The robot shows its turns by a glowing strip round its front left corner, seen from ahead and from the side. 500 a year. Datum: midway between the drive wheels on the ground, x forward, y left, mm.

The strip continues the cover's surface. At z 90.5 its plan is a bow of R900 about (-445, 0), a corner of R118 about (314.3, 187) and the side at y 305; the wall leans inward by 1 degree going up.

The cover has a recess for it, 3.1 deep, from z 129 to 151. It starts at the front panel's slanted edge, y 198 at the bottom and 206 at the top, where the lower edge turns down with R10. It ends on the side at x 321 at the bottom and 300 at the top. A row of LEDs sits about 23 behind it and shines through a slot 11 high, y 216 to 288. No fasteners may show.

Separate LEDs have to look like one band, so the strip itself must scatter the light. I mould it in tinted, diffusing polycarbonate, which also takes the knocks that a robot's corner gets. A curved part with a constant wall is a simple moulding.

The wall is 3 mm thick. In the 3.1 mm recess that leaves 0.1 mm for an adhesive film, so the outside comes flush with the cover and no screw shows. The LEDs' 23 mm distance helps to spread their spots.

There is a gap of 0.3 mm to the cover above and below and to the front panel, for mould tolerance and for growth with heat. At the end on the side it is 0.42 mm, since the program moves that slant 0.3 mm forward and also 0.3 mm up. The strip runs round the corner in one piece, since a joint there would show as a dark line. Both ends follow the slants of the recess, and the lower edge follows its radius beside the panel, so each gap keeps its width along its edge.

CAD program (CadQuery, mm):

```python
"""Left light."""

import math
import cadquery as cq

HALF_WIDTH = 305
NOSE = 455
BOW = 900
NOSE_CORNER = 118
SKIRT_Z, SHOULDER_Z, TOP_Z = 24, 157, 172
SKIRT_FLARE = 1.2  # the wall leans in by twice this, its draft
WALL = 3
SEAM = 0.3
BAND_Z = (129, 151)  # the lights and the top of the front panel
LIGHT_END_X = (321, 300)
PANEL_Z, PANEL_HALF, PANEL_KNEE, PANEL_TOP_HALF = 61, 175, 198, 206
KNEE_R = 10


def plan(z, inset=0.0):
    """Front half of the body from above, set in by inset, at the height z."""
    run, rise = BOW - NOSE_CORNER, HALF_WIDTH - NOSE_CORNER
    turn = math.asin(rise / (BOW - NOSE_CORNER))
    centre_x = NOSE - BOW + math.sqrt(run**2 - rise**2)
    radius = NOSE_CORNER - inset
    left = [
        (centre_x + radius * math.cos(a), rise + radius * math.sin(a))
        for a in (turn, turn / 2 + math.pi / 4, math.pi / 2)
    ]
    right = [(x, -y) for x, y in left]
    return (
        cq.Workplane("XY", origin=(0, 0, z))
        .moveTo(0, right[2][1])
        .lineTo(*right[2])
        .threePointArc(right[1], right[0])
        .threePointArc((NOSE - inset, 0), left[0])
        .threePointArc(left[1], left[2])
        .lineTo(0, left[2][1])
        .close()
        .val()
    )


def lean(z):
    """How far the white wall stands in at the height z."""
    return SKIRT_FLARE * (2 * (z - SKIRT_Z) / (SHOULDER_Z - SKIRT_Z) - 1)


def wall_body(depth, low=SKIRT_Z - 10, high=TOP_Z + 10):
    """All that lies more than depth behind the upright white wall."""
    levels = [plan(z, lean(z) + depth) for z in (low, high)]
    return cq.Workplane(obj=cq.Solid.makeLoft(levels, True))


def light_room():
    """The seat of the left light, a seam smaller all round."""
    bottom, top = BAND_Z[0] + SEAM, BAND_Z[1] - SEAM

    # the slanted joint with the front panel
    joint = PANEL_KNEE + SEAM / 2
    slant = (PANEL_TOP_HALF - PANEL_KNEE) / (BAND_Z[1] - BAND_Z[0])

    # the rounded knee below the joint
    knee_angle = math.atan2(BAND_Z[0] - PANEL_Z, PANEL_KNEE - PANEL_HALF)
    knee_y = PANEL_KNEE + KNEE_R * math.tan(knee_angle / 2)
    knee_z = BAND_Z[0] - KNEE_R
    radius = KNEE_R + SEAM
    start = math.acos((joint - knee_y) / radius)
    middle = (start + math.pi / 2) / 2

    room = (
        cq.Workplane("YZ", origin=(LIGHT_END_X[1] - 30, 0, 0))
        .moveTo(joint, knee_z + radius * math.sin(start))
        .threePointArc(
            (knee_y + radius * math.cos(middle), knee_z + radius * math.sin(middle)),
            (knee_y, bottom),
        )
        .lineTo(HALF_WIDTH + 20, bottom)
        .lineTo(HALF_WIDTH + 20, top)
        .lineTo(joint + slant * (top - BAND_Z[0]), top)
        .lineTo(joint, BAND_Z[0])
        .close()
        .extrude(250)
    )
    behind = (
        cq.Workplane("XZ")
        .polyline([
            (0, 0),
            (LIGHT_END_X[0] + SEAM, 0),
            (LIGHT_END_X[0] + SEAM, BAND_Z[0] + SEAM),
            (LIGHT_END_X[1] + SEAM, BAND_Z[1] + SEAM),
            (LIGHT_END_X[1] + SEAM, 200),
            (0, 200),
        ])
        .close()
        .extrude(2 * HALF_WIDTH, both=True)
    )
    return room.cut(behind)


def make_left_light():
    return light_room().intersect(wall_body(0)).cut(wall_body(WALL))


result = make_left_light()
```
